Clamps a 35 mm ceramic mixing cartridge into a tap body. Heights are from the cartridge's shoulder, which the nut presses on.
- Body: M36 x 1.25 internal thread, its face at 10 mm.
- Cartridge: a neck 24 mm across rises 8 mm through the nut. A 9 mm square stem pivots at height 0 and tilts up to 25 degrees, in a direction that swings through 100 degrees.
- A trim dome screws on by an M32 x 1 internal thread between 6.6 and 11.6 mm. Its skirt, 34.7 mm across, enters the body down to 6.6 mm; its inside is 31 mm across up to 13.9 mm, then closes to 28 mm at 14.8 mm.
- Holds 6 bar on the cartridge's base, up to 580 N, and 4.4 N·m from the lever.
- Must come out for service with a common spanner or socket.
- Hidden and damp; 5,000 a year.

Two threads and a hexagon have to fit in 14.5 mm of height, in that order from the bottom. The M36 thread ends at 6 mm, under the dome's skirt. A relief and the M32 thread follow, up to 10.5 mm. The 27 mm hexagon then stands clear of the body's face, and its corners are turned to 30.5 mm so that the dome's thread passes over them.

The bore is 24.4 mm, 0.2 mm a side round the cartridge's neck. At full tilt the stem's corner reaches a 12.6 mm radius at the top, where a straight bore would stop it at 12.2 mm. The mouth therefore flares to 26 mm over the last 2 mm. That leaves a thin lip at the flats, so the tool must sit fully down.

It is turned from CW617N brass, the hexagon milled and the edges tumbled. Hidden under the dome, it needs no plating.

The part in OpenSCAD (millimetres):

```openscad
// Cartridge nut. M36 x 1.25 in the boss, M32 x 1 for the dome, and a hexagon
// above the boss's face; the mouth flares clear of the tilted stem.

$fn = 96;

M36 = 36;
M32 = 32;
RELIEF_DEPTH = 1.4;
M36_CHAMFER = 0.8;

// heights from the pivot
NUT_H = 6;
NUT_COLLAR = 10.5;
NUT_TOP = 14.5;
NUT_RELIEF = 1.3;

NUT_BORE = 24.4;
NUT_MOUTH_D = 26;
NUT_FLARE = 2;
NUT_FLATS = 27;
NUT_CORNERS = 30.5;

// A round solid about z from a closed row of [diameter, z].
module turned(profile) {
    rotate_extrude()
        polygon([for (p = profile) [p[0] / 2, p[1]]]);
}

// What spanner flats take away, from z upward.
module flats(across, z, count, length = 20) {
    translate([0, 0, z])
        linear_extrude(length)
            difference() {
                circle(r = across);
                circle(d = across / cos(180 / count), $fn = count);
            }
}

NUT = [
    [NUT_FLATS - 0.2, NUT_TOP],
    [NUT_CORNERS, NUT_TOP - 1],
    [NUT_CORNERS, NUT_COLLAR],
    [M32, NUT_COLLAR - 0.7],
    // thread relief
    [M32, NUT_H + NUT_RELIEF],
    [M32 - RELIEF_DEPTH, NUT_H + NUT_RELIEF],
    [M32 - RELIEF_DEPTH, NUT_H],
    [M36 - 2 * M36_CHAMFER, NUT_H],
    [M36, NUT_H - M36_CHAMFER],
    [M36, M36_CHAMFER],
    [M36 - 2 * M36_CHAMFER, 0]
];
NUT_MOUTH = [[NUT_BORE, NUT_TOP - NUT_FLARE], [NUT_MOUTH_D, NUT_TOP]];

difference() {
    turned(concat(NUT_MOUTH, NUT, [[NUT_BORE, 0]]));
    flats(NUT_FLATS, NUT_COLLAR, 6);
}
```
